In a charging socket's plug lock, a motor turns a 13 mm eccentric, set 3 mm off its shaft, by half a turn over the left side; this piece turns that into a 6 mm downward stroke of a 4 mm steel pin and must stop the motor at both ends. From the shaft, with the piece raised: it slides on a glass-filled nylon floor between walls 12.4 mm left, ending 2.5 mm up, and 9.2 mm right, with ends 12.5 mm up and 20.5 mm down, under a lever 8 mm above the floor. The pin's axis runs below the shaft, 4 mm above the floor, its upper end 5.7 mm down, with a groove 3 mm across from 8.2 to 10.2 mm down. A switch lever's tip, 19 mm left, 6 mm up and 5.5 to 9.1 mm above the floor, must be pushed to 3.6 mm by the stroke's end. The drive gives 25 N at mid-stroke; 2,000 a year.

Acetal slides well on nylon, and it can be moulded straight round the pin. It fills the pin's groove and needs no other fixing: 25 N on the groove's 5.5 mm² shoulder is under 5 MPa. Toward the end of a stroke the eccentric pushes harder, until friction stops it: there it rubs 9.5 mm from the shaft, and the same 75 Nmm, with a coefficient of 0.1, gives 79 N or 14 MPa, still well under the 60 MPa or so at which acetal yields. At the start, the window's 0.3 mm of play lets it turn 26° before it pushes, which keeps the force under 60 N.

The window is 13.3 mm high, 0.15 mm over the eccentric above and below, so little of the stroke is lost. To the left it is 3 mm longer, where the eccentric swings through. To the right it fits closely, and that side blocks the eccentric at each dead centre and stops the motor.

The body is 21.2 mm wide, with 0.2 mm at each guide wall, and 7.7 mm thick, so it passes under the lever. A nose 8 mm wide encloses the pin and reaches 14 mm down, which leaves 0.5 mm after the full stroke. A finger reaches 21.5 mm to the left, over the switch lever, and its underside would end a full 6 mm stroke 3.2 mm up. But the window's play costs 0.15 mm of that, and the draft lifts the underside by 0.06 mm at the lever, so it ends 3.41 mm up, which pushes the switch lever 0.19 mm past its 3.6 mm. That is why the finger is 2.8 mm thick: at 2.5 mm it would end 3.71 mm up and leave the lever 0.1 mm short. It still clears the left guide wall, by 0.85 mm. The lower edges are rounded to clear the floor's inside corners.

CAD program (FreeCAD, mm):

```python
"""Lock yoke."""

import math

import FreeCAD as App
import Part
from FreeCAD import Vector

FINE_DRAFT = 0.6
FINGER_T = 2.8  # presses the switch lever far enough, in spite of the window's play and the draft
ROOT_R = 0.6
MOTOR_UP = 53  # above the socket's axis
STROKE = 6
ECCENTRIC_D = 13
LOCK_PIN_D, LOCK_PIN_L, LOCK_PIN_Z, LOCK_PIN_TIP = 4, 28, 6, 19.3  # TIP: above the socket's axis, withdrawn
LOCK_PIN_CHAMFER, LOCK_PIN_GROOVE = 0.6, (3, 2, 2.5)  # diameter, width and distance from the end in the yoke
YOKE_PLAY = 0.15
YOKE_ROOM = 0.5
CASE_FLOOR = 2
CASE_Y = (-20.5, 12.5)
LOCK_CORNER_R = 0.8
YOKE_X, YOKE_Y, YOKE_T, YOKE_FINGER_X = (-12.2, 9), (-6, 12), 7.7, -21.5
PIN_IN_YOKE = App.Placement(Vector(0, LOCK_PIN_TIP - MOTOR_UP, LOCK_PIN_Z - CASE_FLOOR),
                            App.Rotation(Vector(1, 0, 0), -90))


def outline(corners, radius, z, inset=0):
    """Rounded wire through square corners, given counterclockwise, moved inwards by inset."""
    points = [Vector(x, y, z) for x, y in corners]
    arcs = []
    for i, corner in enumerate(points):
        before = (corner - points[i - 1]).normalize()
        after = (points[(i + 1) % len(points)] - corner).normalize()
        turn = before.cross(after).z  # 1 at an outside corner, -1 at an inside one
        r = radius - turn * inset
        tip = corner + (after - before) * (turn * inset)
        middle = tip + (after - before) * (r * (1 - math.sqrt(0.5)))
        arcs.append((tip - before * r, middle, tip + after * r))
    edges = []
    for i, (start, middle, end) in enumerate(arcs):
        edges.append(Part.Arc(start, middle, end).toShape())
        edges.append(Part.LineSegment(end, arcs[(i + 1) % len(arcs)][0]).toShape())
    return Part.Wire(edges)


def drafted(corners, radius, z_wide, z_narrow):
    inset = abs(z_narrow - z_wide) * math.tan(math.radians(FINE_DRAFT))
    return Part.makeLoft([outline(corners, radius, z_wide), outline(corners, radius, z_narrow, inset)], True, True)


def oblong(xs, ys):
    return [(xs[0], ys[0]), (xs[1], ys[0]), (xs[1], ys[1]), (xs[0], ys[1])]


def make_lock_pin():
    """The yoke is moulded into its groove."""
    groove, width, collar = LOCK_PIN_GROOVE
    pin = Part.makeCylinder(LOCK_PIN_D / 2, LOCK_PIN_L)
    pin = pin.makeChamfer(LOCK_PIN_CHAMFER, [e for e in pin.Edges if isinstance(e.Curve, Part.Circle)])
    sleeve = make_sleeve(groove, 2 * LOCK_PIN_D, width)
    return pin.cut(sleeve.translated(Vector(0, 0, LOCK_PIN_L - collar - width)))


def make_sleeve(bore, outside, length):
    return Part.makeCylinder(outside / 2, length).cut(Part.makeCylinder(bore / 2, length))


reach = ECCENTRIC_D / 2 + YOKE_PLAY
nose, half = CASE_Y[0] + STROKE + YOKE_ROOM, LOCK_PIN_D / 2 + 2
corners = [(YOKE_X[0], YOKE_Y[0]), (-half, YOKE_Y[0]), (-half, nose), (half, nose), (half, YOKE_Y[0]), (YOKE_X[1], YOKE_Y[0]),
           (YOKE_X[1], YOKE_Y[1]), (YOKE_FINGER_X, YOKE_Y[1]), (YOKE_FINGER_X, YOKE_Y[1] - FINGER_T), (YOKE_X[0], YOKE_Y[1] - FINGER_T)]
yoke = drafted(corners, LOCK_CORNER_R, 0, YOKE_T)
yoke = yoke.makeFillet(ROOT_R, [e for e in yoke.Edges if e.CenterOfMass.z < 0.01])  # clears the case's inside corners
window = oblong((-reach - STROKE / 2 - 0.1, reach), (STROKE / 2 - reach, STROKE / 2 + reach))  # longer on the left only: its right side stops the motor
yoke = yoke.cut(drafted(window, 2, YOKE_T, 0))
yoke = yoke.cut(make_lock_pin().transformed(PIN_IN_YOKE.toMatrix()))

result = yoke
Part.show(result)
```
